- Fixed axle for a small robot wheel that turns on two ball bearings.
- Datum: outer face of a 2.66 mm aluminium sheet with a 6 mm hole. An M5 washer (1 mm) and nut (4.7 mm) hold the axle from behind.
- A motor face lies 9.96 mm behind the datum and partly covers the axle's end.
- Bearings: bore 10, inner ring 12.9 across, 5 wide, with a 1.4 spacer between. The first starts 1.88 mm outside the datum.
- A turning gear with a 17 mm bore surrounds the axle from 0.98 mm outward.
- An end cap clamps the inner rings with an M4 x 8 countersunk screw. Its pilot is 7.47 across and 1.3 long.
- Load: 100 N sideways at 33.5 mm radius, so 3,350 N mm of tilt.
- The nut must be tightened without gripping the journal. 24 a year.

The tilt ends in the thin sheet, so the axle bears on it with a 15 mm collar, which clears the turning gear by 1 mm all round. Prying over the collar's edge pulls the stud with 3,350 / 7.5 = 447 N. That is 37 MPa in the 3.9 mm thread relief, before the nut's own preload. I turn it from tempered 42CrMo4 bar.

The 5.97 mm pilot is 2.4 mm long, short of the sheet's thickness, so the nut clamps the sheet and not the pilot. The stud ends 0.56 mm before the motor. A 2.5 mm hex socket broached in its end holds the axle while the nut is tightened.

A 12 mm shoulder touches only the inner ring. The 9.99 mm journal ends 0.5 mm short of the outer bearing's face, so the cap presses on the bearing and not on the axle. A 7.5 mm recess centres the cap.

CAD program (CadQuery, mm):

```python
"""Axle. z = 0 where the collar bears on the sheet's outer face."""

import math

import cadquery as cq

AXLE_HOLE_D = 6
SLIP = 0.03  # clearance of every pilot
EDGE = 0.3  # lead-in chamfers
WHEEL_FACE = 17
OUTER_T, MIDDLE_T, INNER_T = 2.66, 2.28, 3.04  # layers of the 11 mm stack
INNER_PLATES = 2
OUTER_X = WHEEL_FACE - OUTER_T
MIDDLE_X = OUTER_X - MIDDLE_T
STACK_X = MIDDLE_X - INNER_PLATES * INNER_T
BEARING_BORE = 10
BEARING_W = 5
BEARING_GAP = 1.4
SEAT_SPARE = 0.1  # at the gear's lip, so that the wheel screws can't squeeze the bearings
ABUTMENT_D = 12  # touches the inner rings only
HUB_COLLAR_L = 4.2
JOURNAL_PLAY, JOURNAL_LEAD_IN = 0.01, 0.5
AXLE_COLLAR_D, AXLE_COLLAR_H = 15, 1.2
AXLE_PILOT_L = 2.4
STUD_D = 5
STUD_END = -9.4
STUD_RELIEF_D, STUD_RELIEF_W = 3.9, 1.6
KEY_AF, KEY_DEPTH, KEY_DRILL_D, KEY_DRILL_DEPTH = 2.5, 2.2, 2.55, 3  # a hex key holds the axle while its nut is tightened
END_SCREW_D = 4
AXLE_TAP_DEPTH, AXLE_DRILL_D, AXLE_DRILL_DEPTH = 7.5, 3.3, 9
CLAMP_GAP = 0.5  # the cap bears on the bearing, not on the axle's end, even with the narrowest bearings of ISO 492
CAP_PILOT_D = 7.5
CAP_PILOT_L = 1.3
BEARING_SPAN = 2 * BEARING_W + BEARING_GAP
HUB_X = STACK_X - HUB_COLLAR_L
SHOULDER_X = HUB_X + SEAT_SPARE
CAP_X = SHOULDER_X + BEARING_SPAN


def turned(points):
    """A round piece, from the (diameter, z) pairs of its half section."""
    return cq.Workplane("XZ").polyline([(d / 2, z) for d, z in points]).close().revolve(360, (0, 0, 0), (0, 1, 0))


def hex_socket(across_flats, top, depth):
    return cq.Workplane("XY", origin=(0, 0, top)).polygon(6, across_flats / math.cos(math.pi / 6)).extrude(-depth)


pilot, journal, end = AXLE_HOLE_D - SLIP, BEARING_BORE - JOURNAL_PLAY, CAP_X - CLAMP_GAP
relief = -AXLE_PILOT_L - STUD_RELIEF_W
axle = turned([
    (0, STUD_END),
    (STUD_D - 4 * EDGE, STUD_END),
    (STUD_D, STUD_END + 2 * EDGE),
    (STUD_D, relief),
    (STUD_RELIEF_D, relief),
    (STUD_RELIEF_D, -AXLE_PILOT_L),
    (pilot - 2 * EDGE, -AXLE_PILOT_L),
    (pilot, -AXLE_PILOT_L + EDGE),
    (pilot, 0),
    (AXLE_COLLAR_D, 0),
    (AXLE_COLLAR_D, AXLE_COLLAR_H),
    (ABUTMENT_D, AXLE_COLLAR_H),
    (ABUTMENT_D, SHOULDER_X),
    (journal, SHOULDER_X),
    (journal, end - JOURNAL_LEAD_IN),
    (journal - 2 * JOURNAL_LEAD_IN, end),
    (0, end),
])

floor = end - AXLE_DRILL_DEPTH
axle = axle.cut(turned([
    (0, end),
    (CAP_PILOT_D, end),
    (CAP_PILOT_D, end - CAP_PILOT_L),
    (END_SCREW_D, end - CAP_PILOT_L),
    (END_SCREW_D, end - AXLE_TAP_DEPTH),
    (AXLE_DRILL_D, end - AXLE_TAP_DEPTH),
    (AXLE_DRILL_D, floor),
    (0, floor - 0.3 * AXLE_DRILL_D),
]))

floor = STUD_END + KEY_DRILL_DEPTH
axle = axle.cut(turned([(0, STUD_END), (KEY_DRILL_D, STUD_END), (KEY_DRILL_D, floor), (0, floor + 0.3 * KEY_DRILL_D)]))
axle = axle.cut(hex_socket(KEY_AF, STUD_END + KEY_DEPTH, KEY_DEPTH))

result = axle
```
